An electric gripper has to sit beside a robot's wrist, so that a cup hangs close under the arm. We need the piece between them, 120 a year.

Datum: the centre of the robot's tool face; z points out of the arm, x toward the gripper.
- Tool face: four M6 threads on a 50 mm circle at 45°, a 31.5 mm recess with screw heads 4 mm down, and a 6 mm dowel at x 25 that stands out 7 mm.
- The wrist behind the face is 66 mm across.
- The gripper's back is flat, at x 42. It has M4 threads at y ±24, z −9 and −31, and its body spans z −46 to 12.

Gripper and full cup weigh about 1.3 kg. When a finger catches on something, the wrist can force the joint with 28 N m. Drinks splash it.

The gripper's threads lie behind the tool face, so the part becomes an angle: a plate on the face and a leg that runs back beside the wrist. I mill it in one piece from 6061-T6. A bent sheet would not keep the two faces square, and it could not carry the centring spigot.

The leg is 6 mm thick and ends at z −40. It leaves 3 mm to the 66 mm wrist. The M4 heads fit on its inner side because they sit at y ±24, where the round wrist has already curved away.

Its weakest section is at the first pair of screw holes, where 54 mm of width is left: 28,000 / (54 × 6² / 6) = 86 MPa, about a third of the alloy's yield.

The plate is 8 mm thick, so the dowel, which stands out 7 mm, stays below its surface. The spigot enters the recess by 2 mm, enough to centre the mount and still 2 mm clear of the screw heads.

The part in FreeCAD (millimetres):

```python
"""Gripper mount."""

import math
import FreeCAD as App
import Part
from FreeCAD import Vector

TOOL_D = 63
TOOL_PILOT = 31.5
TOOL_PCD = 50
GRIP_X = 42
GRIP_PITCH = (48, 22)
MOUNT_T, MOUNT_LEG, MOUNT_H, MOUNT_SPIGOT = 8, 6, 40, 2
CLEAR = {2.5: 2.9, 3: 3.4, 4: 4.5, 5: 5.5, 6: 6.6, 16: 17}
UP = Vector(0, 0, 1)
LEFT = Vector(-1, 0, 0)


def drill(at, along, d, depth):
    """A cutter for a through hole, 0.5 longer at both ends."""
    return Part.makeCylinder(d / 2, depth + 1, at - along * 0.5, along)


def polar(r, angle, z=0):
    return Vector(r * math.cos(math.radians(angle)), r * math.sin(math.radians(angle)), z)


def ring(pcd, count, z=0, start=0):
    return [polar(pcd / 2, start + 360 * k / count, z) for k in range(count)]


def grid(dx, dy):
    return [(x * dx / 2, y * dy / 2) for x in (-1, 1) for y in (-1, 1)]


TOOL_SCREWS, TOOL_DOWEL = ring(TOOL_PCD, 4, start=45), polar(TOOL_PCD / 2, 0)
GRIP_SCREWS = [Vector(GRIP_X, y, z - 20) for y, z in grid(*GRIP_PITCH)]
MOUNT_HOLES = [
    *(drill(p, UP, CLEAR[6], MOUNT_T) for p in TOOL_SCREWS),
    drill(TOOL_DOWEL, UP, 6.02, MOUNT_T),
    *(drill(p, LEFT, CLEAR[4], MOUNT_LEG) for p in GRIP_SCREWS),
]


def mount_plan():
    r = TOOL_D / 2
    arc = Part.Arc(Vector(0, r, 0), Vector(-r, 0, 0), Vector(0, -r, 0)).toShape()
    sides = Part.makePolygon([Vector(0, -r, 0), Vector(GRIP_X, -r, 0), Vector(GRIP_X, r, 0), Vector(0, r, 0)])
    return Part.Face(Part.Wire([arc, *sides.Edges]))


r = TOOL_D / 2
plate = mount_plan().extrude(Vector(0, 0, MOUNT_T))
leg = Part.makeBox(MOUNT_LEG, TOOL_D, MOUNT_H, Vector(GRIP_X - MOUNT_LEG, -r, -MOUNT_H))
spigot = Part.makeCylinder((TOOL_PILOT - 0.05) / 2, MOUNT_SPIGOT, Vector(0, 0, -MOUNT_SPIGOT))
mount = plate.multiFuse([leg, spigot]).removeSplitter()
mount = mount.cut(MOUNT_HOLES)

result = mount
Part.show(result)
```
